A fishing drone carries its bait on a loop of line that hangs over a sliding pin. When the pin is pulled back, the loop falls off. Please design that pin, 3,000 a year.

Along its axis, from the finger's inner face: the finger lies from −3.5 to 0, and the plastic guide from 12.3 to 21.5. Both have a bore for a 3 mm pin, 3.15 at the guide's far end and slightly wider toward the finger. The guide's face slopes, and at the pin's underside it is at 13.35.

A link pulls the pin. Its joint is at 25.6 when the pin is home and moves 16.1 away. The link runs on a bush 3.6 across and 2.2 long, held by an M2 screw, whose inner end bears 2 mm to one side of the pin's axis.

The load is 30 N, anywhere along the gap. Salt water and sand, no grease.

The worst moment is when the tip has just left the finger and the loop still hangs at that end. The pin is then a cantilever: 30 × 13.35 = 400 N mm. A 3 mm rod has a section modulus of 2.65 mm³, so it sees 150 MPa. Stainless 316 bears about 200 and stands salt water, so no sleeve or coating has to survive the sliding.

From the joint to the tip is 28.1 mm. That puts the tip 2.5 mm into the finger when home. Pulled back, it stops at 13.6, just behind the guide's face, so nothing is left for the loop to hang on. The tip has a 0.6 mm chamfer to find the finger again.

The pin is turned in one piece with a head 6 mm across and 6 long. A flat is milled on the head 2 mm from the axis for the bush to bear on, with an M2 hole through it for the link's screw.

The model, in CadQuery:

```python
"""Release pin. Origin at the eye; the tip points to +z."""

import math
import cadquery as cq

SERVO_X, SERVO_Y, SERVO_Z = -8.3, 48, 98  # place in the aircraft of the servo whose crank pulls the link: on its shaft's axis, at its ears
SERVO_EAR_T = 2.5
FRAME_X = SERVO_X + SERVO_EAR_T
FRAME_W = 6.8
BOLT_X, BOLT_Z, BOLT_D, BOLT_TIP, BOLT_HEAD = FRAME_X + FRAME_W / 2, 82.5, 3, 2, 6
CRANK_R = 19
CRANK_REST = -16
LINK_L = 13
LINK_X = BOLT_X + 2


def polar(r, angle):
    return cq.Vector(r * math.cos(math.radians(angle)), r * math.sin(math.radians(angle)))


CRANK_PIN = cq.Vector(SERVO_Y, SERVO_Z) + polar(CRANK_R, CRANK_REST - 90)
BOLT_EYE = cq.Vector(CRANK_PIN.x - math.sqrt(LINK_L ** 2 - (BOLT_Z - CRANK_PIN.y) ** 2), BOLT_Z)
BOLT_L, BOLT_LEAD = BOLT_EYE.x - BOLT_TIP, 0.6

r, head = BOLT_D / 2, BOLT_HEAD / 2
pin = (
    cq.Workplane("XZ")
    .polyline([(0, -head), (head, -head), (head, head), (r, head), (r, BOLT_L - BOLT_LEAD), (r - BOLT_LEAD, BOLT_L), (0, BOLT_L)])
    .close()
    .revolve(360, (0, 0, 0), (0, 1, 0))
    .cut(cq.Workplane("XY").box(2, 8, 8).translate((LINK_X - BOLT_X + 1, 0, 0)))
    .cut(cq.Workplane("YZ").circle(1).extrude(4, both=True))
)

result = pin
```
